Cover for the middle of a powered prosthetic index: it should feel and grip like a finger and hide the works. 40 a year; sweat and daily knocks.

Measure z from the knuckle, and sideways from the finger tube's axis.
- The tube is 12 mm outside. A web joins it to the knuckle on the palm side up to z 16.
- On this side the knuckle's fork reaches 12.5 mm from the knuckle as it turns.
- Two bars, 1.5 mm thick, run beside the tube, outer faces 15.1 mm apart. They sweep from about 8.2 mm on the palm side to 3.5 mm on the back, and must move freely.
- Two motor leads, 1.3 mm together, lie along the tube, 50 degrees behind the pin's direction.
- The next joint is at z 55. The fingertip, soft and up to 21 mm thick, folds there by 125 degrees to the palm. It sits on a metal fork, 19 mm wide and 22.8 mm over the screw heads. When shut, the fork's ears come down to z 44.8 beside the tube, and the bridge between them to 0.5 mm from the tube's palm side, at z 43.8.

Keep it under 28 mm wide. It must come off for service.

Grip, feel and removal without screws all point to moulded silicone. The bore is 11.2 mm, so the sleeve holds by its stretch on the 12 mm tube.

It starts at z 13, half a millimetre beyond the sweep of the knuckle's fork, and ends at z 47. At its fullest it is 24.5 mm wide and about 22 mm deep.

Two ways inside let the bars move. They reach 8 mm from the axis, against the bars' 7.55, and run from 6.6 mm on the palm side to 4.3 mm on the back. The bars swing out to 8.2 mm only where the bevel at the end has taken the silicone away; inside the sleeve they need no more than 6.2 mm. Outside the ways stands about 4 mm of silicone at the fullest section, less toward the ends. At their palm-side corners it is 2.6 mm, and 1.3 mm at the knuckle end. Ways to 8.6 mm would leave 1.2 mm and 0.25 mm there, which tears when the sleeve is pulled off. A groove 2.2 mm wide takes the leads, so the rubber doesn't press on them. Near the knuckle the bore widens for the web.

The end is bevelled on the palm side, where the fingertip folds down: from z 47 level with the tube's axis to z 32 at 11.5 mm on the palm side. The shut fingertip, metal and soft cover alike, clears it by at least half a millimetre. A shallower bevel, from z 47 at 7 mm on the palm side to z 34 at 11.5 mm, would keep the finger from shutting fully, or be cut by it: the metal ears would run 2.2 mm into the end, 2.1 mm of silicone would stand on the palm side where the shut finger leaves 0.5 mm, and the two soft covers would squeeze each other. The price is that the tube's palm side, and the bars beside it, are bare from z 39 when the finger is open.

The part in CadQuery (millimetres):

```python
"""Index sleeve. The origin is on the knuckle's pin: x along the pin, z along the tube, -y the palm. The tube's axis lies at y 10.4."""

import math
import cadquery as cq

LOFT_POINTS = 40
MODULE = 0.8
TEETH = 17
WORM_PITCH_D = 7.2
PITCH_R = MODULE * TEETH / 2
TUBE_Y = PITCH_R + WORM_PITCH_D / 2
TUBE_D = 12
GUSSET_Z, GUSSET_ANGLE, HEAD_D = 16, 48, 36
LEAD_GROOVE_W = 1.8
LEAD_GROOVE_R = 7.45
INDEX_LEAD_BEARING = 50
TUBE_L = 58.5
STRETCH = 0.8
SLEEVE = [  # about the tube's axis
    (13, -10, 0, 10.5, -11, 8.5, 2.6, 0),
    (17, -12, 0, 12.5, -11.5, 10, 2.4, 0),
    (27, -12, 0, 12.5, -11.5, 10.5, 2.4, 0),
    (39, -11.5, 0, 12, -11, 9.5, 2.4, 0),
    (47, -10.5, 0, 11, -10, 8.5, 2.6, 0),
]
SLEEVE_BEVEL = [(0, 47), (-11.5, 32)]  # (y, z): clear of the shut fingertip, both its metal and its cover
BAR_WAY_W, BAR_WAY_Y = 16, (-6.6, 4.3)  # below the bevel the bars come to y -6.2


def sin(a):
    return math.sin(math.radians(a))


def cos(a):
    return math.cos(math.radians(a))


def row_at(rows, z):
    """The row at z, on curves that pass through the given rows without overshooting them."""
    rates = [[(v - u) / (b[0] - a[0]) for u, v in zip(a, b)] for a, b in zip(rows, rows[1:])]
    slopes = [rates[0], *([2 * p * q / (p + q) if p * q > 0 else 0 for p, q in zip(a, b)] for a, b in zip(rates, rates[1:])), rates[-1]]
    k = max(0, min(sum(r[0] <= z for r in rows) - 1, len(rows) - 2))
    h = rows[k + 1][0] - rows[k][0]
    t = (z - rows[k][0]) / h
    return [(1 + 2 * t) * (1 - t) ** 2 * a + t * (1 - t) ** 2 * h * p + t * t * (3 - 2 * t) * b + t * t * (t - 1) * h * q
            for a, b, p, q in zip(rows[k], rows[k + 1], slopes[k], slopes[k + 1])]


def skin(rows, z, bearing):
    """A point of the surface through the rows."""
    _, x0, xm, x1, y0, y1, n, lean = row_at(rows, z)
    full = (abs(sin(bearing)) ** n + abs(cos(bearing)) ** n) ** (-1 / n)
    u, v = full * sin(bearing), -full * cos(bearing)
    return cq.Vector(
        xm + u * (x1 - xm if u > 0 else xm - x0),
        (y0 + y1) / 2 + v * (y1 - y0) / 2 + lean * max(u, 0) ** 2,
        z,
    )


def body(rows, step):
    """The smooth solid through the rows."""
    z0, z1 = rows[0][0], rows[-1][0]
    count = round((z1 - z0) / step)
    rings = [[skin(rows, z0 + (z1 - z0) * i / count, 360 * k / LOFT_POINTS - 90) for k in range(LOFT_POINTS)] for i in range(count + 1)]
    return cq.Solid.makeLoft([
        cq.Wire.assembleEdges([cq.Edge.makeSpline(ring, periodic=True, parameters=list(range(LOFT_POINTS + 1)))])
        for ring in rings
    ])


GUSSET_FOOT = GUSSET_Z - (HEAD_D - TUBE_D) / 2 / math.tan(math.radians(GUSSET_ANGLE))


def sleeve_outside():
    (y0, z0), (y1, z1) = SLEEVE_BEVEL
    bevel = (
        cq.Workplane("YZ")
        .polyline([(2 * y0 - y1, 2 * z0 - z1), (2 * y1 - y0, 2 * z0 - z1), (2 * y1 - y0, 2 * z1 - z0)])
        .close()
        .extrude(20, both=True)
    )
    return cq.Workplane(obj=body(SLEEVE, step=2.5)).cut(bevel).translate((0, TUBE_Y, 0))


def sleeve_room():
    cone = cq.Solid.makeCone(HEAD_D / 2, TUBE_D / 2 - STRETCH, GUSSET_Z - GUSSET_FOOT + 1, pnt=cq.Vector(0, TUBE_Y, GUSSET_FOOT))
    gusset = (  # room for the gusset
        cq.Workplane()
        .box(TUBE_D, 2 * (TUBE_Y - 1.5), GUSSET_Z, centered=(True, True, False))
        .intersect(cq.Workplane(obj=cone))
    )
    tube = cq.Workplane(origin=(0, TUBE_Y, 0)).circle((TUBE_D - STRETCH) / 2).extrude(TUBE_L)
    lead = (
        cq.Workplane(origin=(0, TUBE_Y, 0))
        .transformed(rotate=(0, 0, INDEX_LEAD_BEARING))
        .center((LEAD_GROOVE_R + 0.3) / 2, 0)
        .rect(LEAD_GROOVE_R + 0.3, LEAD_GROOVE_W + 0.4)
        .extrude(TUBE_L)
    )
    bars = (
        cq.Workplane(origin=(0, TUBE_Y + sum(BAR_WAY_Y) / 2, 0))
        .rarray(BAR_WAY_W - 4.5, 1, 2, 1)
        .rect(4.5, BAR_WAY_Y[1] - BAR_WAY_Y[0])
        .extrude(TUBE_L)
        .edges("|Z")
        .fillet(1)
    )
    return tube.union(lead).union(bars).union(gusset)


result = sleeve_outside().cut(sleeve_room())
```
